Two of these go into every module, 100,000 a year, between a clipped-on battery case and the back of a circuit board. Each must press the board against its catches with about 4.5 N, so that it neither rattles nor slides. The gap is 0.5 mm in service and closes to 0.2 mm for a moment while the board is snapped in. Along the case there is 53 mm free between two ledges. The piece has to stay on the case when the board is taken off. Air is at 10 to 45 °C.

A spring for a 0.5 mm gap that may close to 0.2 mm has to be soft and must not bottom out. Microcellular urethane foam does that. At 0.75 mm free thickness it is squeezed by a third in service.

A strip of 44 x 3 mm has about 131 mm², so 4.5 N asks for 34 kPa at that squeeze, which fixes the foam's grade. The length spreads the push along the board and fits between the ledges.

Only one face has adhesive. It holds the strip to the case, while the bare face grips the board by friction and lets go cleanly. The strips are cut on a steel-rule die with 1 mm corners. How much force the foam loses over years at 45 °C is to be tested.

The part in OpenSCAD (millimetres):

```openscad
// Cushion.

$fn = 96;

CUSHION_L = 44;
CUSHION_W = 3;
CUSHION_T = 0.75;
length = CUSHION_L;
width = CUSHION_W;
thickness = CUSHION_T;
radius = 1;

linear_extrude(height = thickness)
    offset(r = radius)
        square([length - 2 * radius, width - 2 * radius], center = true);
```
